One half of the insulation of a small four-pole stator, which also has to hold the circuit board in exact position to the poles, because the board carries the rotor sensor.

Take the core's mid-plane as z = 0. You cover the side toward the board; a second half covers the other.
- Core: 6 mm high on your side, yoke 26 mm square, four teeth 8 mm wide, pole shoes from 22 mm off the axis outward.
- Coils: wound straight onto your part under tension, one per tooth, 6.9 mm long radially and 5.5 mm thick. Their wire must not touch the core.
- Board: 1.6 mm thick, near face at z = 18.4, with four 1.8 mm holes at radius 22.5, one in line with each tooth.

It carries 24 V and runs warm beside the coils. We make 30,000 motors a year.

Wire under tension presses on this part and warm coils stay on it, so it is PA6 V0, injection moulded with walls of about 1 mm.

A channel 8.15 mm wide slides over each tooth down to the mid-plane, with 1 mm of plastic between tooth and wire. An inner square wall and an outer flange on each tooth rise to z = 12.5, which is 6 mm of core, 1 mm of liner and 5.5 mm of coil. They keep the turns from spilling onto yoke or shoe. The liner's edges along the tooth are rounded to 1 mm, so the wire bends gently.

Four posts, joined to the flanges, stand on the pole shoes and end at z = 18.4 where the board rests. They taper from 3.0 to 2.8 mm for draft. Their pegs are 1.88 mm thick in 1.8 mm holes, so the board presses on without play and the sensor keeps its angle to the poles. The pegs' tapered ends lead it on.

The model, in CadQuery:

```python
"""Board carrier. The rear insulator; four posts with pegs hold the board, and so the Hall sensor, to the poles."""

import cadquery as cq

FAN_FLANGE_Z = 50.5
POLES = 4
CORE_R = 27.7
CORE_Z = 30.5
STACK = 12
YOKE = 26
TOOTH = 8
SHOE_X = 22
LINER, COIL_BUILD = 1, 5.5
BOARD_THICK = 1.6
PEG_R = 22.5
PEG_HOLE = 1.8
PEG_POST = 2.8


def make_insulator():
    height = STACK / 2 + LINER + COIL_BUILD
    teeth = (
        cq.Workplane("XY")
        .polarArray((YOKE / 2 + SHOE_X) / 2, 0, 360, POLES)
        .rect(SHOE_X - YOKE / 2 - LINER, TOOTH + 2 * LINER + 0.1)
        .extrude(STACK / 2 + LINER, taper=0.5)
        .faces(">Z")
        .edges()
        .filter(lambda e: e.Length() < TOOTH)
        .fillet(LINER)
    )
    ring = (
        cq.Workplane("XY")
        .rect(YOKE + 2 * LINER + 0.1, YOKE + 2 * LINER + 0.1)
        .extrude(height, taper=0.5)
    )
    shoes = (
        cq.Workplane("XY")
        .polarArray(SHOE_X - LINER / 2 - 0.05, 0, 360, POLES)
        .rect(LINER, TOOTH + 2 * LINER + 2 * COIL_BUILD + 1)
        .extrude(height, taper=0.5)
    )
    # narrows downwards from the top
    bore = (
        cq.Workplane("XY")
        .rect(YOKE + 0.3, YOKE + 0.3)
        .extrude(height, taper=0.5)
        .mirror("XY")
        .translate((0, 0, height))
    )
    channel = (
        cq.Workplane("XY")
        .rect(2 * CORE_R, TOOTH + 0.15)
        .extrude(STACK / 2, taper=0.5)
    )
    return (
        teeth.union(ring)
        .union(shoes)
        .cut(bore)
        .cut(channel)
        .cut(channel.rotate((0, 0, 0), (0, 0, 1), 90))
    )


height = FAN_FLANGE_Z - BOARD_THICK - CORE_Z
peg = (
    cq.Workplane("XZ")
    .polyline([
        (0, STACK / 2),
        (PEG_POST / 2 + 0.11, STACK / 2),
        (PEG_POST / 2, height),
        (PEG_HOLE / 2 + 0.04, height),
        (PEG_HOLE / 2 + 0.04, height + BOARD_THICK),
        (0.6, height + BOARD_THICK + 0.8),
        (0, height + BOARD_THICK + 0.8),
    ])
    .close()
    .revolve(360, (0, 0, 0), (0, 1, 0))
)
pegs = (
    cq.Workplane("XY")
    .polarArray(PEG_R, 0, 360, POLES)
    .eachpoint(lambda loc: peg.val().moved(loc))
)
carrier = make_insulator().union(pegs)

result = carrier
```
